Inside the wearer's right shoe, this plate spreads the foot's load on to a steel bracket that comes in over the shoe's collar. Datum: below the ankle on the foot's middle line; x forward, y toward the outside of the foot.
- Below: the bracket's flat tongue, reaching forward to x 104, with M4 threads at x/y −11/−11, −11/11, 50/0 and 94/0.
- The bracket's upright is 40 mm wide, centred on x 0, and starts to bend upward at y 25.
- Above: a 3 mm foam liner, glued on, so nothing may stand proud.
- Shoe, size 40 inside: 262 mm long from x −62, 92 mm across the ball, 68 mm at the heel.
- Load: 600 N, at worst 125 mm ahead of the ankle.
- Yearly need: 60.

The plate takes up height in the shoe, so it should be thin yet carry the ball of the foot beyond the bracket's end. With 600 N 21 mm past the tongue, the moment is 12.6 N m. Across some 86 mm of width, 3.42 mm of 7075 sees about 75 MPa.

It is cut flat by laser. The outline is one smooth curve shaped like a right foot, about 255 mm long and 88 mm across the ball, which leaves a little room all round in the shoe.

On the outside a notch clears the bracket's bend, by 1.5 mm fore and aft and 0.5 mm at its inner edge. The four M4 holes are countersunk, so the liner lies flat. The heads sink 2.2 mm and leave 1.2 mm of straight hole below them.

CAD program (FreeCAD, mm):

```python
"""Insole right. In the result y runs toward the inside of the foot, against the brief's, so the notch lies at -y; z runs up from the plate's underside."""

import FreeCAD as App
import Part
from FreeCAD import Vector

CLEAR = {2: 2.4, 2.5: 2.9, 3: 3.4, 4: 4.5, 5: 5.5, 6: 6.6, 8: 9}
SUNK_HEAD = 2.24  # times the thread
BLOCK_HALF = 20
STIRRUP_BEND = 8
STIRRUP_SIDE = 33
INSOLE_T = 3.42
INSOLE_SCREWS = [(-11, -11), (-11, 11), (50, 0), (94, 0)]
INSOLE = [(-60, 0), (-48, 25), (-10, 32), (50, 35), (115, 44), (165, 29), (195, -8), (175, -36), (120, -44), (55, -29), (-10, -32), (-48, -25)]  # shoe size 40


def box(x0, x1, y0, y1, z0, z1, radius):
    """A box with its upright edges rounded."""
    block = Part.makeBox(x1 - x0, y1 - y0, z1 - z0, Vector(x0, y0, z0))
    upright = [e for e in block.Edges if e.BoundBox.ZLength > (z1 - z0) / 2]
    return block.makeFillet(radius, upright)


def countersunk(size, centre, mouth, end):
    """The tool for a countersunk hole, from the level mouth down to the level end."""
    head = SUNK_HEAD * size
    depth = (head - CLEAR[size]) / 2
    x, y = centre
    sink = Part.makeCone(head / 2, CLEAR[size] / 2, depth, Vector(x, y, mouth), Vector(0, 0, -1))
    shank = Part.makeCylinder(CLEAR[size] / 2, mouth - depth - end, Vector(x, y, end))
    return sink.fuse(shank)


def insole_plan():
    curve = Part.BSplineCurve()
    curve.interpolate(Points=[Vector(x, y, 0) for x, y in INSOLE], PeriodicFlag=True)
    curve.setOrigin(3)  # the seam goes to (-10, 32), where the notch removes it
    return Part.Face(Part.Wire([curve.toShape()]))


def make_insole_left():
    """The wearer's laced shoe holds the foot on it."""
    insole = insole_plan().extrude(Vector(0, 0, INSOLE_T))
    notch = box(-BLOCK_HALF - 1.5, BLOCK_HALF + 1.5, STIRRUP_SIDE - STIRRUP_BEND - 0.5, 60, -1, INSOLE_T + 1, 3)
    insole = insole.cut(notch)  # clears the stirrup's bend
    for centre in INSOLE_SCREWS:
        insole = insole.cut(countersunk(4, centre, INSOLE_T, 0))
    return insole


piece = make_insole_left()

result = piece.mirror(Vector(0, 0, 0), Vector(0, 1, 0))
Part.show(result)
```
